A transformer's low-voltage coil is wound from copper foil 440 mm high. This conductor takes 577 A from the foil's outer end and leads it up to a bolted link.

Datum: x outward and y sideways from the coil's axis, z up from the foil's lower edge.
- Foil: outer face at x = 210. Its end is welded to the conductor. A 10 kV winding goes on over the conductor, which may be at most 5 mm thick there.
- That winding ends at z = 430, under insulation up to z = 450. Stay 20 mm above the winding.
- Another lead crosses from y = -57 to 3, out to x = 272, with its underside at z = 467.
- Wooden bearers leave y = -64 to 64 free.
- A cleat at z = 510 to 530 has a slot of 66 x 5 mm, centred at x = 293, y = 27.
- Link: 60 mm wide, on the inner face, centred at y = 27, with M12 bolts at z = 617 and 657.
- Oil up to 100 °C.
- 900 a year.

Copper strip of 60 x 4 mm carries 577 / 240 = 2.4 A/mm². It is wide and thin because the 10 kV winding has to pass over it, and every millimetre here lengthens that winding's turns. The strip is cut flat and folded twice to a Z, with 4 mm inside radii.

The lower leg lies against the foil and starts at its lower edge, so current is collected over the whole 440 mm. The middle leg runs outward at z = 455 to 459. That is 25 mm above the 10 kV winding and 8 mm below the other lead, which it partly underlaps. The strip's edges, at y = -3 and 57, stay 7 mm or more from the bearers.

The riser stands at x = 293, in the cleat's slot, and ends at z = 677. Its two 13.5 mm holes are 20 and 60 mm from the top. Beside a hole 46.5 x 4 mm of copper remains, at 3.1 A/mm².

The bolted end is tinned, to keep the joint's resistance low.

The part in FreeCAD (millimetres):

```python
"""Finish bar.

Outward is -x here, from the coil's axis. y = 0 is the strip's middle, which is the brief's y = 27.
z counts from the ground under the transformer: the foil's lower edge, the brief's z = 0, lies at 263.
"""

import FreeCAD as App
import Part
from FreeCAD import Vector

BASE_H = 100
TRAY_T = 6
FLOOR_Z = BASE_H + TRAY_T
PAD_HOLE, PAD_END, PAD_PITCH = 13.5, 20, 40  # the bolt holes: diameter, distance of the first from the strip's top, and pitch
RIBBON_W = 170
ROW_GAP = 10
CORE_X = RIBBON_W + ROW_GAP / 2
FOOT_H = 40
FOOT_PAD_FITTED = 8
FRAME_T = 5
COIL_H = 460
FOIL_H = 440
BEARER_H = 16
BEAM_H = 78
FRAME_Z = FLOOR_Z + FOOT_PAD_FITTED + FOOT_H
FRAME_H = COIL_H + 2 * (BEARER_H + BEAM_H + FRAME_T)
MIDDLE_Z = FRAME_Z + FRAME_H / 2
COIL_TOP = MIDDLE_Z + COIL_H / 2
BOBBIN_PLAY = 3
BOBBIN_T = 4
LV_BUILD = 20
DUCT = 4
BAR_W, BAR_T = 60, 4
EYE_X = CORE_X + BOBBIN_PLAY + BOBBIN_T + BAR_T
LV_END_X = EYE_X + LV_BUILD + DUCT  # each winding has a cooling duct in both its ends, outside the core's window, and grows by it along x
FINISH_X = 293
FINISH_BEND = 7
FINISH_TOP = 940
LINK_BOLT_ZS = [FINISH_TOP - PAD_END - i * PAD_PITCH for i in (0, 1)]


def lead_bar(inside, riser, bend, top):
    """Sheet of thickness BAR_T along its middle line, bent with that inside radius."""
    h = BAR_T / 2
    bottom = MIDDLE_Z - FOIL_H / 2
    across = COIL_TOP + bend
    points = [
        (-inside - h, bottom),
        (-inside - h, across - h),
        (-riser - h, across - h),
        (-riser - h, top),
        (-riser + h, top),
        (-riser + h, across + h),
        (-inside + h, across + h),
        (-inside + h, bottom),
    ]
    wire = Part.makePolygon([Vector(x, -BAR_W / 2, z) for x, z in points + points[:1]])
    bar = Part.Face(wire).extrude(Vector(0, BAR_W, 0))

    inner = [Vector(-inside - h, 0, across - h), Vector(-riser + h, 0, across + h)]
    outer = [Vector(-inside + h, 0, across + h), Vector(-riser - h, 0, across - h)]
    for radius, corners in ((BAR_T, inner), (2 * BAR_T, outer)):
        edges = [e for e in bar.Edges if any(e.CenterOfMass.distanceToPoint(c) < 1e-3 for c in corners)]
        bar = bar.makeFillet(radius, edges)
    return bar


def lap_holes(riser, heights):
    return [
        Part.makeCylinder(PAD_HOLE / 2, 4 * BAR_T, Vector(-riser - 2 * BAR_T, 0, z), Vector(1, 0, 0))
        for z in heights
    ]


bar = lead_bar(LV_END_X + BAR_T / 2, FINISH_X, FINISH_BEND, FINISH_TOP)
for hole in lap_holes(FINISH_X, LINK_BOLT_ZS):
    bar = bar.cut(hole)

result = bar
Part.show(result)
```
